Background: a garden robot of 17 kg drives on two wheels 236 mm across. We need the wheel's rigid body. Datum: the middle of the tread; outward is positive.

- Tread: soft rubber-like plastic moulded on afterwards, 54 mm wide; a 3.5 mm band plus 8 mm studs.
- Shaft: 12 mm round up to −23 mm, then a cone 2 mm long, then a hexagon 10 mm across flats up to +20 mm. An M6 screw with an 18 mm washer goes into its end.
- Covers: 205.6 mm across on the outer side and 206.6 mm on the inner side; they sit within the edges. Five 3.9 mm screws on a 140 mm circle come from the inner side and clamp both.
- Loads: 12 N m peak, reversing; 83 N of weight, with knocks from kerbs.
- The edges stay visible as a coloured ring; there is no painting.
- 20,000 a year, outdoors.

A reversing 12 N m on a 10 mm hexagon decides the hub. Over 41 mm of engaged length it presses with about 12 MPa on the loaded half of each flat, which glass-filled polypropylene can take. PP-GF30 is also cheap, tough enough for kerbs and coloured right through.

A moulded hexagon needs draft and would bear at one end only. It is therefore cored undersize and broached straight to 10.08 mm. The hub's mouth has the shaft's cone, onto which the M6 screw draws it without play along the shaft. The web's face has no height over the shaft's end, and on it alone the washer might stop on the steel first. A land 0.5 mm high and 20 mm across therefore stands round the hexagon and takes the washer; its height leaves room for moulding tolerance and for the plastic to settle. The screw is set with thread lock and tightened to no more than 1 N m, which gives about 830 N, or 33 MPa on the 25 mm² of cone that the hexagon leaves.

The barrel is 213 mm across at its edges, 54 mm wide and about 3 mm thick. A 3 mm web joins it to the hub near the outer side, where its face is level with the shaft's end and carries the washer's land. Ten ribs run from the web inward and carry knocks to the hub. The hub spans the middle of the tread, so the weight acts within its length.

Outside, the barrel falls by 0.4 mm from the middle to each edge, so that two mould halves can part there.

CAD program (CadQuery, mm):

```python
"""Rim. The hexagon is broached straight, so that it bears over its whole length."""

import math
import cadquery as cq

WALL = 3
DRAFT = 1.5
SCREW = dict(clear=4.5)
RIM_R = 106.5
RIM_HALF = 27
WEB_Z, HUB_Z, SHAFT_D, SHAFT_HEX, HUB_HEX, SHAFT_RAMP = 20, -23, 12, 10, 10.08, 2
LAND_D, LAND_H = 20, 0.5  # the washer's land stands proud of the shaft's end, so that the screw draws the hub onto the cone
SPOKES = 5


def slope(degrees):
    return math.tan(math.radians(degrees))


def turned(points):
    """Half a section, (r, z), revolved about z."""
    return cq.Workplane("XZ").polyline(points).close().revolve(360, (0, 0, 0), (0, 1, 0))


def cone(d, z0, z1, draft=DRAFT):
    """A round post of diameter d at z0 that narrows by its draft toward z1."""
    return turned([(0, z0), (d / 2, z0), (d / 2 - abs(z1 - z0) * slope(draft), z1), (0, z1)])


def block(xs, width, zs, draft=DRAFT):
    """A box that has these sizes at zs[0] and narrows by its draft toward zs[1]."""
    less = abs(zs[1] - zs[0]) * slope(draft)
    length = xs[1] - xs[0]
    return (
        cq.Workplane("XY", origin=((xs[0] + xs[1]) / 2, 0, zs[0]))
        .rect(length, width)
        .workplane(offset=zs[1] - zs[0])
        .rect(length - 2 * less, width - 2 * less)
        .loft(ruled=True)
    )


def shaft_ramp():
    """The cone from the drive shaft's hexagon to its round: it leads the wheel on and seats it."""
    return turned([(0, HUB_Z), (SHAFT_D / 2, HUB_Z), (SHAFT_HEX / 2 - 0.4, HUB_Z + SHAFT_RAMP), (0, HUB_Z + SHAFT_RAMP)])


def rim_moulding():
    """Its red edges show between tyre and covers."""
    inner = RIM_R - WALL
    rim = turned([(0, WEB_Z), (inner - 0.15, WEB_Z), (inner, RIM_HALF), (RIM_R, RIM_HALF), (RIM_R + 0.4, 0), (RIM_R, -RIM_HALF),
                  (inner + 0.4, -RIM_HALF), (inner - 0.15, WEB_Z - WALL), (0, WEB_Z - WALL)])
    # Hub and ribs
    rim = rim.union(cone(17, HUB_Z, WEB_Z - 1, -0.6))
    rim = rim.union(cone(LAND_D, WEB_Z - 1, WEB_Z + LAND_H))
    rib = block((6, inner + 1.2), 2.4, (WEB_Z - 1, -16), 0.6)
    for k in range(2 * SPOKES):
        rim = rim.union(rib.rotate((0, 0, 0), (0, 0, 1), 108 + 36 * k))
    cover_screws = (
        cq.Workplane("XY", origin=(0, 0, WEB_Z))
        .polarArray(70, 90, 360, SPOKES)
        .circle(SCREW["clear"] / 2)
        .extrude(2 * WALL, both=True)
    )
    return rim.cut(shaft_ramp()).cut(cover_screws)


broach = (
    cq.Workplane("XY", origin=(0, 0, HUB_Z))
    .polygon(6, 2 * HUB_HEX / math.sqrt(3))
    .extrude(WEB_Z + LAND_H - HUB_Z)
)

result = rim_moulding().cut(broach)
```
